This lid closes the top of a robot's head and carries an emergency stop switch, a camera that looks at the ceiling and a microphone ring. Datum: the front one of two central screw holes in a level steel support; the other is 46 mm behind it, and two more lie 52 mm left, 10 and 46 mm behind. The switch, with an M16 bush and a 19 mm nut, stands 52 mm left and 28 mm behind, and may be slapped with 250 N. The camera, 52 mm right and 16 mm behind, has a 17 mm lens 11 mm long and two screws at opposite corners of a 24 mm square. The 34 mm microphone ring is central, 23 mm behind. Below, a rear housing ends 5 mm above the support, 187 mm wide in front, 9 mm ahead of the datum, and 154 mm at the back, 63 mm behind it. In front, the screen housing, 294 mm wide with rounded edges, leans back 32 degrees. Its flat back crosses the support's level 12.5 mm ahead of the datum, and the upper edge of its rear shell lies 20 mm ahead of the datum and 18 mm above the support. Yearly need: 1,000.

A slap on the switch must reach the steel without bending the lid much. Four bosses, 17.5 mm long, stand on the support, and two of them lie only 18 mm ahead of and behind the switch. Each then takes about 125 N on the 32 mm² that bear on the steel round its 3.9 mm screw hole, some 4 MPa.

The lid is a 2.5 mm ABS shell, injection moulded with its bosses. It overlaps the rear housing's outline by 1 mm at the back and up to 2 mm at the sides, and its front is cut to the shape of the screen housing with 0.4 mm of play.

The camera sits at the bottom of a dish, 56 mm wide and 5 mm deep. Its lens stays below the surface, where a hand or cloth doesn't strike it, and the dish's flat slope leaves it a wide view.

The switch has a 16.2 mm hole, with a shallow sunk ring round it. Thirteen holes of 3 mm let sound through to the microphones.

All screws come from below, so the top shows none.

The model, in build123d:

```python
"""Top cover, in the robot's frame: the origin is on the floor under the robot's middle, x points left, y back and z up. The datum hole is at (0, -84), and the support's top at z = 1209."""

import math
from functools import cache
from build123d import *

WALL, THIN_WALL = 3, 2.5  # large and small mouldings
PILOT = {2.2: 1.7, 2.9: 2.3, 3.5: 2.8, 4.2: 3.3}  # cored holes for thread-forming screws
PANEL_HOLE = 16.2  # for 16 mm panel buttons and sockets, M16 x 1
HEAD_Y, HEAD_Z, HEAD_LEAN = -175, 1140, 32
HEAD_A, HEAD_B, HEAD_FULL, HEAD_SPLIT, HEAD_DEPTH = 147, 111, 4.7, 14, 30
HOOD = ((1000, -197.6, 56.5, 58.5, 6), (1130, -116.4, 56.5, 58.5, 6), (1182, -32, 72, 92, 20), (1214, -21, 77, 96, 22))  # z, back y, half widths back and front, corner
TOP_Z, TOP_FRONT_Y = 1229, -101
DISH_X, DISH_Y, DISH_D, DISH_DEPTH = -52, -68, 56, 5
STOP_X = 52
STOP_Y = -56
STOP_RING_D = 50
STOP_RING_W = 5
TOP_SCREW_Y, TOP_FLANGE_Z, MIC_Y = (-84, -38), 1209, -61
STOP_BOSS_AT = 18
LENS_D, LENS_L, CAMERA_SCREWS = 17, 11, ((-12, -12), (12, 12))
HOOD_TOP = HOOD[-1][0]
STOP_SCREWS = [(STOP_X, STOP_Y - STOP_BOSS_AT), (STOP_X, STOP_Y + STOP_BOSS_AT)]
TOP_SCREWS = [(0, y) for y in TOP_SCREW_Y] + STOP_SCREWS
FOOTED = (Align.CENTER, Align.CENTER, Align.MIN)
HUNG = (Align.CENTER, Align.CENTER, Align.MAX)
DOWN = Rot(180, 0, 0)
HEAD = Pos(0, HEAD_Y, HEAD_Z) * Rot(90 - HEAD_LEAN, 0, 0)


@cache
def boss(d, height, pilot=0, depth=0):
    """A drafted boss that stands on z = 0, d across at its tip, with a cored hole."""
    with BuildPart() as part:
        Cone(d / 2 + 0.012 * height, d / 2, height, align=FOOTED)
        if pilot:
            with Locations((0, 0, height)):
                Cone(pilot / 2 - 0.009 * depth, pilot / 2, depth, align=HUNG, mode=Mode.SUBTRACT)
    return part.part


def closed_curve(points):
    return Wire([Edge.make_spline(points, periodic=True, parameters=list(range(len(points) + 1)))])


def skinned(*bands):
    """A solid with flat ends, from bands of closed curves; each band is one smooth face, and bands meet in creases."""
    faces = [face for band in bands for face in Shell.make_loft(band).faces()]
    solid = Solid(Shell([Face(bands[0][0]), *faces, Face(bands[-1][-1])]))
    return solid.fix()


def head_points(inset, z):
    """Round the head's cushion-shaped outline."""
    a, b, points = HEAD_A - inset, HEAD_B - inset, []
    for step in range(48):
        turn = math.radians(7.5 * step - 90)
        r = (abs(math.cos(turn)) ** HEAD_FULL + abs(math.sin(turn)) ** HEAD_FULL) ** (-1 / HEAD_FULL)
        points.append((a * r * math.cos(turn), b * r * math.sin(turn), z))
    return points


def head_outline(inset, z):
    return closed_curve(head_points(inset, z))


@cache
def head_back_body(inset=0):
    rows = [(inset, -HEAD_SPLIT + bool(inset)), (inset + 0.3, -22 + inset / 4), (inset + 1.3, -25.6 + inset / 2), (inset * 0.7 + 4, -28.6 + inset * 0.9), (inset / 2 + 9, inset - HEAD_DEPTH)]
    rings = [head_outline(*row) for row in rows]
    return skinned(rings[:2], rings[1:])


def hood_plan(back, half_back, front, half_front, corner, front_corner=0):
    with BuildSketch() as plan:
        Polygon((-half_front, front), (half_front, front), (half_back, back), (-half_back, back), align=None)
        fillet(plan.vertices().group_by(Axis.Y)[-1], corner)
        if front_corner:
            fillet(plan.vertices().group_by(Axis.Y)[0], front_corner)
    return plan.sketch


@cache
def top_body(inset=0):
    _, back, half_back, half_front, corner = HOOD[-1]
    drop = bool(inset)
    with BuildPart() as body:
        with BuildSketch(Plane.XY.offset(HOOD_TOP + 0.2 - drop)):
            add(hood_plan(back + 1 - inset, half_back + 1 - inset, TOP_FRONT_Y + inset, half_front + 1 - inset, corner + 1 - inset, 8 - inset))
        extrude(amount=TOP_Z - HOOD_TOP - 0.2 + drop - inset, taper=1.5)
        fillet(body.edges().group_by(Axis.Z)[-1], 3.5 - inset)
        with Locations((DISH_X, DISH_Y, TOP_Z - inset)):  # dish round the ceiling camera
            Cone(LENS_D / 2 + 3 + inset / 6, DISH_D / 2 + inset / 6, DISH_DEPTH, align=HUNG, mode=Mode.SUBTRACT)
    return body.part


@cache
def head_room():
    """The head's back with a little play, in the robot's frame."""
    return HEAD * head_back_body(-0.4)


@cache
def make_top_cover():
    ceiling = TOP_Z - THIN_WALL
    with BuildPart() as cover:
        add(top_body())
        add(top_body(THIN_WALL), mode=Mode.SUBTRACT)
        add(head_room(), mode=Mode.SUBTRACT)
        with Locations(*[Pos(x, y, ceiling) * DOWN for x, y in TOP_SCREWS]):
            add(boss(7.5, ceiling - TOP_FLANGE_Z, PILOT[3.5], ceiling - TOP_FLANGE_Z - 1))
        with Locations(*[Pos(DISH_X + x, DISH_Y + y, TOP_Z - DISH_DEPTH) * DOWN for x, y in CAMERA_SCREWS]):
            add(boss(5, LENS_L, PILOT[2.2], 7))
        with BuildSketch(Plane.XY.offset(TOP_Z)):
            with Locations((DISH_X, DISH_Y)):
                Circle(LENS_D / 2 + 0.3)
            with Locations((STOP_X, STOP_Y)):
                Circle(PANEL_HOLE / 2)
            with Locations((0, MIC_Y)):  # microphone ports
                Circle(1.5)
                with PolarLocations(6.5, 6), Locations((0, 0), (6.5, 0)):
                    Circle(1.5)
        extrude(amount=-DISH_DEPTH - WALL, mode=Mode.SUBTRACT)
        with BuildSketch(Plane.XY.offset(TOP_Z)):  # sunk ring round the stop button
            with Locations((STOP_X, STOP_Y)):
                Circle(STOP_RING_D / 2)
                Circle(STOP_RING_D / 2 - STOP_RING_W, mode=Mode.SUBTRACT)
        extrude(amount=-0.8, taper=20, mode=Mode.SUBTRACT)
    return cover.part


result = make_top_cover()
```
